An upright tube carries the motor pod of a small survey catamaran below its hull and leads a 9 mm cable up to a gland with an M25 x 1.5 thread 10 long. Heights count from the tube's lower end, which sits in a 30.1 mm socket in the aluminium pod: the thrust line lies 39 below, a 30.5 mm guide bore in the hull begins at 114, a 30.2 mm clamp holds from 296 to 351, and an M5 set screw at 301, square to the keel, must keep the pod in line. The thrust is 147 N, the light waterline is at 166 and the cable entry must stay at least 240 above it, in salt water; 120 are needed a year.

The guide and the clamp set the outside at 30 mm. The worst bending is at the guide's lower mouth: 147 N x 153 mm = 22.5 N m. A 4 mm wall has a section modulus of 1,884 mm³, so the stress is 12 MPa.

The wall is really set by the gland. An M25 thread cut into the top leaves 2.5 mm of metal outside it. The thread is 12 deep, and the 22 mm bore below passes the cable easily.

6061 tube welds to the pod and is anodised with it. It is sawn to 439 mm, which puts the cable entry 273 above the light waterline.

The set screw gets a conical spot 6.6 across at 301. The cone is 2 mm deep, so half the wall remains and the tube stays closed. It stops the pod from turning in the clamp.

CAD program (CadQuery, mm):

```python
"""Thruster tube."""

import math
import cadquery as cq


def tan(degrees):
    return math.tan(math.radians(degrees))


HULL_TOP = 436
COLLAR_FLANGE = (72, 64, 14)
COLLAR_RELIEF = (50, 4)  # recess in the clamp's underside: diameter, depth
SPOT_D = 6.6
POD_Z = 105
POD_R = 44
TUBE_D = 30
TUBE_WALL = 4
TUBE_SEAT = 5
TUBE_TOP = 583
RELIEF_THREAD = (25, 1.5, 12)
TUBE_LENGTH = TUBE_TOP - POD_Z - POD_R + TUBE_SEAT

SET_Z = (COLLAR_FLANGE[2] + COLLAR_RELIEF[1]) / 2
TUBE_SPOT = cq.Vector(0, TUBE_D / 2, TUBE_LENGTH - TUBE_TOP + HULL_TOP + SET_Z)

size, pitch, depth = RELIEF_THREAD
spot = cq.Solid.makeCone(
    SPOT_D / 2, 0, SPOT_D / 2 / tan(59), pnt=TUBE_SPOT, dir=cq.Vector(0, -1, 0)
)

tube = (
    cq.Workplane("XY")
    .circle(TUBE_D / 2)
    .circle(TUBE_D / 2 - TUBE_WALL)
    .extrude(TUBE_LENGTH)
    .faces(">Z")
    .workplane()
    .hole(size, depth)
    .faces(">Z")
    .workplane()
    .hole(size - pitch, depth + 4 * pitch)
    .cut(cq.Workplane(obj=spot))
)

result = tube
```
